Please design the tray that holds a tracked robot's battery in its hull. The pack measures 340 mm across, 180 along and 150 high, and weighs 13 kg. It rests on two foam pads, each 40 mm wide, centred 120 mm either side of the middle.

Take the pack's middle as datum. Two floor ribs, 20 mm wide, cross the hull 115 mm ahead of it and 115 behind. Each is tapped M6 at 75 mm left and right. Two 30 mm straps pass over the pack, and their feet share those four screws.

Tray and pack go in together from the front. Other equipment leaves 140 mm free ahead of the datum and 140 behind. Allow for jolts of 3 g and for tilting sideways. The hull is closed and dry. 100 a year.

The tray has to bridge the 210 mm between the ribs and stop the pack from sliding sideways; the straps' legs hold it lengthwise. A flat sheet with both sides folded up does both jobs.

It is 2 mm 5052-H32, which folds well at a 2 mm inside radius and needs no coat in a dry hull. The folds are 30 mm high and 342 mm apart inside, which leaves 1 mm on each side of the pack. At 3 g the pack weighs 383 N, spread over the middle 180 mm of the span. Even if the two folds carried all of it, they would see 383 × (210 / 4 − 180 / 8) / 600 = 19 MPa.

The tray is 260 mm long, so it reaches 15 mm past the screws' centres and supports the straps' feet fully. Four 6.6 mm holes, 150 by 230 mm apart, let one set of M6 screws hold straps and tray. Both ends are open, so there are only two bends.

The part in build123d (millimetres):

```python
"""Battery tray."""

import math
from build123d import *

COVER = 2
COVER_R = 2
RIB_HOLE_X = 75
TRAY_RIBS = (610, 840)
CLEAR = {3: 3.4, 4: 4.5, 5: 5.5, 6: 6.6, 8: 9, 12: 12.5, 16: 16.5}
BATTERY, BATTERY_Y = (340, 180, 150), sum(TRAY_RIBS) / 2
TRAY_X = BATTERY[0] / 2 + COVER + 1
TRAY_L = 260
TRAY_H = 30


def polar(at, length, degrees):
    return at[0] + length * math.cos(math.radians(degrees)), at[1] + length * math.sin(math.radians(degrees))


def bent_strip(points, thickness, radius):
    """The section of a bent sheet whose one face runs through the points, with the metal on its left."""
    ways = [math.degrees(math.atan2(b[1] - a[1], b[0] - a[0])) for a, b in zip(points, points[1:])]
    turns = [0, *((b - a + 180) % 360 - 180 for a, b in zip(ways, ways[1:])), 0]
    other = [polar(p, thickness / math.cos(math.radians(t / 2)), w + 90 + t / 2) for p, w, t in zip(points, ways[:1] + ways, turns)]
    with BuildSketch() as sketch:
        with BuildLine():
            Polyline(points + other[::-1], close=True)
        make_face()
        for near, far, turn in list(zip(points, other, turns))[1:-1]:
            for corner, r in ((near, radius + thickness * (turn > 0)), (far, radius + thickness * (turn < 0))):
                fillet(sketch.vertices().sort_by_distance((*corner, 0))[0], r)
    return sketch.sketch


TRAY_SECTION = [(-TRAY_X, TRAY_H), (-TRAY_X, 0), (TRAY_X, 0), (TRAY_X, TRAY_H)]
STRAP_HOLE = BATTERY_Y - TRAY_RIBS[0]

with BuildPart() as tray:
    extrude(Plane.XZ * bent_strip(TRAY_SECTION, COVER, COVER_R), amount=TRAY_L / 2, both=True)
    with GridLocations(2 * RIB_HOLE_X, 2 * STRAP_HOLE, 2, 2):
        Hole(CLEAR[6] / 2)

result = tray.part
```
